Design the housing that covers a cable-sensing plunger and its safety switch on the front of an RF unit. Fingers must not reach the switch. Positions are (x, y) in mm from the RF jack's axis, heights from the panel.

- Four M3 standoffs, 18 high, stand at x -67.5 and 23, y ±19.
- The switch is at (-36, 0) and 11.8 high.
- The plunger's 38 mm round boss comes out round the jack and slides 4.5 mm. Its plate, 70 x 30 mm from x -41 to 29 with a 41 mm round on the jack's axis, rests against the housing's inner face at height 18, pushed by 10 N.
- Four guide pins with M3 threads hang from that face at (±23, ±10) and pull inward with up to 50 N in all.
- Screw keys pass the housing at x -86 and 54; keep 5 mm from their axes. A panel screw's 8 mm head stands at (-15, 32.5).
- 600 a year, two to a unit.

This is a five-sided box, folded from one 2 mm sheet of 5052-H32. At 600 a year, laser and brake make it without a die. It measures 112 x 54 mm and is 20 mm high, so its top rests on the 18 mm standoffs and its sides reach the panel. The side legs widen below the bends to close the corners, which keeps fingers off the switch.

The round opening is 39 mm, which leaves 0.5 mm all round the plunger's boss. The rim beyond it stops the plunger's plate. Four 3.4 mm holes take the guide pins' screws, with about 4 mm of metal between them and the opening.

The standoff screws are flush. Their 6.3 mm countersinks end only 0.85 mm short of the side bends, so the first folded parts must be checked for distortion there. The part is tumbled to round its edges and then conversion-coated.

The model, in FreeCAD:

```python
"""Guard."""

import math

import FreeCAD as App
import Part
from FreeCAD import Vector

SHEET = 2
PLATE = 5
BEND = 2 * SHEET
CLEAR = {2: 2.4, 2.5: 2.9, 3: 3.4, 4: 4.5, 5: 5.5, 6: 6.6}
COUNTERSINK = {2: 4.4, 2.5: 5.5, 3: 6.3, 4: 9.4}
GUARD_IN, GUARD_OUT, GUARD_HALF, GUARD_ROOM = -79, 33, 27, 18
GUARD_HOLES = [(x, y) for x in (-67.5, 23) for y in (-19, 19)]
PIN_HOLES = [(x, y) for x in (-23, 23) for y in (-10, 10)]
PLUNGER_D = 38
X, Y, Z = Vector(1, 0, 0), Vector(0, 1, 0), Vector(0, 0, 1)


def countersinks(places, size, z):
    r, head = CLEAR[size] / 2, COUNTERSINK[size] / 2
    depth = head - r  # 90 degree head
    tools = []
    for x, y in places:
        tools.append(Part.makeCylinder(r, PLATE, Vector(x, y, z - PLATE)))
        tools.append(Part.makeCone(r, head, depth, Vector(x, y, z - depth)))
    return tools


def slab(low, high):
    size = Vector(*high) - Vector(*low)
    return Part.makeBox(size.x, size.y, size.z, Vector(*low))


def disc(diameter, bottom, top, at=((0, 0),)):
    return [Part.makeCylinder(diameter / 2, top - bottom, Vector(x, y, bottom)) for x, y in at]


def flange(start, along, out, up, length, t=SHEET):
    """A square bend of inside radius t and its leg; start is where the sheet's outer face ends."""

    def at(x, y):
        return start + out * x + up * y

    def middle(r):
        return at(r * math.sqrt(0.5), 2 * t - r * math.sqrt(0.5))

    section = Part.Wire([
        Part.Arc(at(0, 0), middle(2 * t), at(2 * t, 2 * t)).toShape(),
        Part.LineSegment(at(2 * t, 2 * t), at(2 * t, length)).toShape(),
        Part.LineSegment(at(2 * t, length), at(t, length)).toShape(),
        Part.LineSegment(at(t, length), at(t, 2 * t)).toShape(),
        Part.Arc(at(t, 2 * t), middle(t), at(0, t)).toShape(),
        Part.LineSegment(at(0, t), at(0, 0)).toShape(),
    ])
    return Part.Face(section).extrude(along)


top, left, right, half = GUARD_ROOM + SHEET, GUARD_IN + BEND, GUARD_OUT - BEND, GUARD_HALF - BEND
guard = slab((left, -half, GUARD_ROOM), (right, half, top))
parts = []
for side, x in ((-1, left), (1, right)):
    parts.append(flange(Vector(left, side * half, top), X * (right - left), Y * side, Z * -1, top))
    parts.append(flange(Vector(x, -half, top), Y * (2 * half), X * side, Z * -1, top))

# the legs widen to close the corners
leg_top = top - BEND - 0.5
reach = BEND / 2 - 0.3
for y in (-GUARD_HALF, GUARD_HALF - SHEET):
    parts.append(slab((left - reach, y, 0), (right + reach, y + SHEET, leg_top)))
for x in (GUARD_IN, GUARD_OUT - SHEET):
    parts.append(slab((x, -half - BEND / 2, 0), (x + SHEET, half + BEND / 2, leg_top)))
guard = guard.multiFuse(parts).removeSplitter()

holes = disc(PLUNGER_D + 1, 0, top)
holes += disc(CLEAR[3], 0, top, PIN_HOLES)
holes += countersinks(GUARD_HOLES, 3, top)
for hole in holes:
    guard = guard.cut(hole)

result = guard.removeSplitter()
Part.show(result)
```
